- Job: the movable leg that carries a table's raised leaf. It is pulled out by hand on a slide, with its foot always on the floor.
- Datum: the leg's axis at the floor.
- Parked, its back rests on an apron 20 mm behind the axis; a buffer on the hanging leaf touches its front 20 mm ahead of the axis, 543 mm up.
- The slide's rail has a tenon 17.8 mm thick that passes right through the leg, from 607.5 mm up to the head. Two 8 mm pegs cross it: 621.5 mm up, 7 mm behind the axis; and 651.5 mm up, 6 mm ahead.
- A cap with a recess 40.2 mm wide sits on the head, at 666 mm.
- Nail-on glide, 16 mm across and 4 mm thick; nail 2 × 14 mm.
- The slide's axis is 641 mm up. It locks if pulled more than 269 mm lower.
- Load: 271 N down; 100 N at the foot along the slide.
- Indoors, low cost; 100 a year.

Apron and buffer leave 40 mm between them, so the head is a 40 mm square. It also fills the cap's recess.

The rail enters through an 18 mm slot, open at the top, which leaves two 11 mm cheeks. Pine is enough: if the cheeks took the 100 N knock alone, they would see about 13 MPa at the lower peg hole.

The user must pull close under the slide. Finger hollows 50 × 18 mm and 4 mm deep are therefore centred 560 mm up, only 81 mm below its axis. They are in the side faces, so the buffer still lands on flat wood.

All four faces taper over the lowest 400 mm to a 23 mm foot, which keeps over 3 mm of wood round the glide. The foot is cut 1 mm short and the glide sunk 3 mm, so that only the glide touches the floor. Its nail gets a 1.9 mm hole.

Tapers, slot and hollows are routed from a planed square, which is then painted.

The model, in CadQuery:

```python
"""Draw leg."""

import cadquery as cq

HEIGHT = 720
BOARD = 20
EASE = 2
UNDER = HEIGHT - BOARD
DOWEL_D = 8
DRAW_LEG = 40
DRAW_FOOT = 23
TAPER = 400
FIT, GLUE_ROOM = 0.2, 1
RAIL_Z = 641
RAIL_H = 67
LAP = 8
SEAT = 22  # thickness of the battens under the raised leaf, which rest on the cap
DRAW_LEG_H = UNDER - SEAT - BOARD + LAP
BRIDLE_W, BRIDLE_Z = 18, RAIL_Z - RAIL_H / 2
BRIDLE_H = DRAW_LEG_H - BRIDLE_Z
RAIL_PEGS = ((13, 14), (26, 44))  # from the tenon's shoulder, and above its lower edge
GRIP_L, GRIP_W, GRIP_R, GRIP_DEPTH, GRIP_Z = 50, 18, 7, 4, 560  # finger hollows, close under the slide
GLIDE_D, GLIDE_H, NAIL_D, NAIL_L, FOOT_CLEAR = 16, 4, 2, 14, 1
NAIL_HOLE = NAIL_D - 0.1
FROM_Z = (True, True, False)


def tapered_leg(head, foot, height):
    bottom = cq.Sketch().rect(foot, foot).vertices().fillet(EASE).reset()
    square = cq.Sketch().rect(head, head).vertices().fillet(EASE).reset()
    taper = (
        cq.Workplane("XY")
        .placeSketch(bottom, square.moved(cq.Location(cq.Vector(0, 0, TAPER))))
        .loft(ruled=True)
    )
    upper = cq.Workplane("XY", origin=(0, 0, TAPER)).placeSketch(square).extrude(height - TAPER)
    return taper.union(upper)


def rail_peg_places():
    return [(DRAW_LEG / 2 - x, BRIDLE_Z + z) for x, z in RAIL_PEGS]


glide_seat = cq.Workplane("XY").circle((GLIDE_D + FIT) / 2).extrude(GLIDE_H)
nail_hole = cq.Workplane("XY").circle(NAIL_HOLE / 2).extrude(GLIDE_H + NAIL_L + GLUE_ROOM)
bridle = cq.Workplane("XY", origin=(0, 0, BRIDLE_Z)).box(DRAW_LEG, BRIDLE_W, BRIDLE_H, centered=FROM_Z)
pegs = cq.Workplane("XZ").pushPoints(rail_peg_places()).circle(DOWEL_D / 2).extrude(DRAW_LEG / 2, both=True)
grip = (
    cq.Workplane("XZ", origin=(0, -DRAW_LEG / 2, GRIP_Z))
    .rect(GRIP_W, GRIP_L)
    .extrude(GRIP_DEPTH, both=True)
    .edges("|Y")
    .fillet(GRIP_R)
)

leg = (
    tapered_leg(DRAW_LEG, DRAW_FOOT, DRAW_LEG_H)
    .cut(cq.Workplane("XY").box(DRAW_LEG, DRAW_LEG, FOOT_CLEAR, centered=FROM_Z))
    .cut(glide_seat)  # seat for the glide
    .cut(nail_hole)
    .cut(bridle)  # pegged bridle
    .cut(pegs)
    .cut(grip)
    .cut(grip.mirror("XZ"))
)

result = leg
```
